A shock absorber's eye turns on a pin between two side plates of a track frame. A collar on the pin keeps it from moving one way. A separate part has to keep it from moving the other way, since the eye must slide onto the pin first.

Needed:

- A fit over the 16 mm pin, by hand.
- It fills the room between the eye and the plate: from 12.2 to 34 mm, measured from the middle of the eye, which is 24 mm wide.
- The eye is 24 mm across outside, with a 16.1 mm bore, and must turn freely.
- Only light side loads; the pin carries the shock's force.
- It gets wet and dirty.
- 720 a year.

Only a distance has to be kept here, so a plain tube does it: 21.8 mm long, drilled and parted from 20 mm bright bar. That length leaves the eye 0.2 mm of play on this side, and it can't be pinched when the plates are screwed up.

The bore is 16.25 mm, which slides over the pin even when both are plated. The 20 mm outside gives a face 1.4 mm wide against the eye, inside its chamfer, and stays within the eye's own 24 mm.

With no real load, strength doesn't matter. Free-cutting steel is chosen because it drills and parts quickly at 720 a year. The outer edges have 0.5 mm chamfers. Both ends are alike, so the sleeve goes on either way round. It is zinc plated.

CAD program (build123d, mm):

```python
"""Plate eye sleeve."""

from build123d import *

EDGE = 0.5  # lead-in chamfers
PLATE_IN = 34
EYE_WIDE = 24
EYE_PLAY = 0.2
EYE_COLLAR = 20
EYE_SLEEVE_BORE = 16.25
EYE_SHOULDER = EYE_WIDE / 2 + EYE_PLAY
BASE = (Align.CENTER, Align.CENTER, Align.MIN)
d = EYE_COLLAR
bore = EYE_SLEEVE_BORE
long = PLATE_IN - EYE_SHOULDER

with BuildPart() as part:
    Cylinder(d / 2, long, align=BASE)
    chamfer(part.edges().filter_by(GeomType.CIRCLE), EDGE)
    Hole(bore / 2)

result = part.part
```
